The roof of a generator's canopy is in two halves, with a lifting eye standing between them. A cross channel has to join the halves, catch their rain and lead it off at both sides.
- Datum: the eye's centre, at the channel's underside; x across the canopy, y along it, z up.
- Canopy sides at x ±550, where the channel lies on a gasket.
- Roof halves: upright faces at y ±75, with sealing tape squeezed to 2 mm in between. M8 bolts at x ±155, ±465 and ±520, z 19.
- Drip strips on both halves: their undersides slope from y ±75, z 42 down to y ±64, z 31.
- Eye: 15 in x, 90 in y. It must carry its load without touching the channel.
- A sponge seal, 51 × 126, presses from below round the eye.
- Open to rain and sun.
- 300 a year.

Rain from both roof halves meets here, right above the alternator and engine, so the channel's floor should have as few joints as possible. It is one piece of 2 mm DC01, laser-cut and folded twice along its length. Bare DC01 would rust in the rain, so after folding it is powder-coated all over with outdoor polyester, the edges of slot and holes included.

It is 1,100 mm long, the canopy's full width, and both ends stay open so that water runs off at the sides. Over its flanges it measures 146 mm: 150 between the roof halves, less 2 mm of tape on each side.

The flanges are 35 mm high. That puts them 3 mm under the sloping drip strips, while the strips' tips hang 4 mm lower than the flange tops and 7 mm further in. Water therefore drops into the channel and not onto the taped lap.

The eye passes through a slot of 19 × 94 mm, which leaves 2 mm all round, so no lifting load reaches the thin sheet. The floor round the slot is flat for the seal below. The bolt holes are 9 mm for M8.

CAD program (FreeCAD, mm):

```python
"""Roof gutter. The cross channel between the roof sections; the lifting eye stands in it."""

import FreeCAD as App
import Part
from FreeCAD import Vector

WIDTH = 1100
CLEAR = {4: 4.5, 5: 5.5, 6: 6.6, 8: 9, 10: 11, 12: 13.5}  # clearance holes, ISO 273 medium
EYE_W = 90
EYE_T = 15
SKIN = 2
GUTTER_W, GUTTER_H, GUTTER_BOLT_Z = 150, 35, 19
TAPE_GAP = 2
GUTTER_BOLTS = (-520, -465, -155, 155, 465, 520)
X, Y, Z = Vector(1, 0, 0), Vector(0, 1, 0), Vector(0, 0, 1)


def block(length, width, z0, z1, r, along):
    """A block centred on the Z axis between two heights; r rounds its upright edges (along Z) or its two long bottom edges (along X)."""
    box = Part.makeBox(length, width, z1 - z0, Vector(-length / 2, -width / 2, z0))
    edges = [e for e in box.Edges if e.Curve.Direction.cross(along).Length < 1e-6]
    if along == X:
        edges = [e for e in edges if e.CenterOfMass.z < z0 + 1e-6]
    return box.makeFillet(r, edges)


def tray(w, h, depth, t=SKIN):
    """A plate w x h over all on z = 0, with flanges up on the north and south sides; the inside radius is t."""
    outside = block(w, h, 0, depth, 2 * t, X)
    inside = block(w + 2, h - 2 * t, t, depth + t, t, X)
    return outside.cut(inside)


gutter = tray(WIDTH, GUTTER_W - 2 * TAPE_GAP, GUTTER_H)
holes = [Part.makeCylinder(CLEAR[8] / 2, GUTTER_W, Vector(x, -GUTTER_W / 2, GUTTER_BOLT_Z), Y) for x in GUTTER_BOLTS]
slot = block(EYE_T + 4, EYE_W + 4, -1, SKIN + 1, 2, Z)
gutter = gutter.cut(holes + [slot])

result = gutter.removeSplitter()
Part.show(result)
```
